The first gear of a robot kit's drive sits on a small brushed motor. Distances are from the motor's front face.

1. The shaft is plain, 2 mm across and 8.3 long. A boss of 6.1 mm surrounds it up to 1.6.
2. The mating gear is PA6, with 50 teeth, module 0.5, 20 degrees, shift -0.25 and 25.8 over the tips. Its teeth lie from 4.0 to 5.8, at 15.15 mm centres, and the ratio is 5:1.
3. The motor runs at 5,500 rpm and stalls at 2 mN m.
4. A beginner pushes the pinion on by hand, with no press and no glue, and won't hit an exact depth.
5. 20,000 a year are needed.

A ratio of 5:1 against 50 teeth means 10, and a pinion that small needs a profile shift, here +0.45, to keep its tooth roots thick. It is 6.35 over the tips. Acetal runs quietly against PA6, and the tooth force at stall is only 2 / 2.5 = 0.8 N.

The hand fit decides the bore. A plain press fit would swing between loose and split with normal moulding scatter. Instead, five ribs, 0.25 wide, reach in to 1.9, and between them the bore is relieved to 2.2. On the 2 mm shaft only the ribs yield, and the body is spared. A cone 0.45 deep at the motor end guides the shaft in.

The pinion is 5 long for a mating face of 1.8. Set from 2.8 to 7.8, it clears the motor's boss by 1.2 and covers the gear with more than 1 mm to spare at either end, so the depth isn't critical.

The model, in CadQuery:

```python
"""Motor pinion. Its motor end lies on z = 0, which is 2.8 from the motor's front face; z points away from the motor."""

import math
import cadquery as cq

MODULE, PRESSURE_ANGLE, DEDENDUM, BACKLASH, ROOT_FILLET = 0.5, 20, 1.25, 0.05, 0.12
PINION_TEETH, PINION_SHIFT, PINION_TIP = 10, 0.45, 6.35
MOTOR_PINION_L, MOTOR_PINION_BORE = 5, 1.9
RIBS, RIB_W, RIB_H, RIB_LEAD_IN = 5, 0.25, 0.15, 0.45  # the bore is taken over crush ribs, which yield and spare the hub


def polar(r, degrees):
    return r * math.cos(math.radians(degrees)), r * math.sin(math.radians(degrees))


def spur_gear(teeth, shift, tip_d, length):
    """A spur gear, with a tooth on +x."""
    pitch_r, alpha = MODULE * teeth / 2, math.radians(PRESSURE_ANGLE)
    base_r, root_r, tip_r = pitch_r * math.cos(alpha), pitch_r + MODULE * (shift - DEDENDUM), tip_d / 2
    thickness = MODULE * (math.pi / 2 + 2 * shift * math.tan(alpha)) - BACKLASH

    def half(r):
        roll = math.acos(min(base_r / r, 1))
        return math.degrees(thickness / 2 / pitch_r + math.tan(alpha) - alpha - math.tan(roll) + roll)

    foot_r = max(base_r, root_r)
    mid_r = (foot_r + tip_r) / 2
    tooth = (
        cq.Workplane("XY")
        .moveTo(*polar(root_r - MODULE, -half(foot_r)))
        .lineTo(*polar(foot_r, -half(foot_r)))
        .threePointArc(polar(mid_r, -half(mid_r)), polar(tip_r, -half(tip_r)))
        .lineTo(*polar(tip_r, half(tip_r)))
        .threePointArc(polar(mid_r, half(mid_r)), polar(foot_r, half(foot_r)))
        .lineTo(*polar(root_r - MODULE, half(foot_r)))
        .close()
        .extrude(length)
    )
    gear = cq.Workplane("XY").circle(root_r).extrude(length)
    for i in range(teeth):
        gear = gear.union(tooth.rotate((0, 0, 0), (0, 0, 1), i * 360 / teeth))
    return (
        gear.edges("|Z")
        .filter(lambda e: abs(math.hypot(e.Center().x, e.Center().y) - root_r) < 0.001)
        .fillet(ROOT_FILLET)
    )


ribs = (
    cq.Workplane("XY")
    .polarArray(MOTOR_PINION_BORE / 2, 0, 360, RIBS)
    .rect(4 * RIB_H, RIB_W)
    .extrude(MOTOR_PINION_L)
)
bore = (
    cq.Workplane("XY")
    .circle(MOTOR_PINION_BORE / 2 + RIB_H)
    .extrude(MOTOR_PINION_L)
    .cut(ribs)
    .union(cq.Workplane("XY").circle(MOTOR_PINION_BORE / 2).extrude(MOTOR_PINION_L))
)
lead_in = cq.Solid.makeCone(MOTOR_PINION_BORE / 2 + RIB_LEAD_IN, MOTOR_PINION_BORE / 2 - RIB_LEAD_IN, 2 * RIB_LEAD_IN)

result = spur_gear(PINION_TEETH, PINION_SHIFT, PINION_TIP, MOTOR_PINION_L).cut(bore).cut(cq.Workplane(obj=lead_in))
```
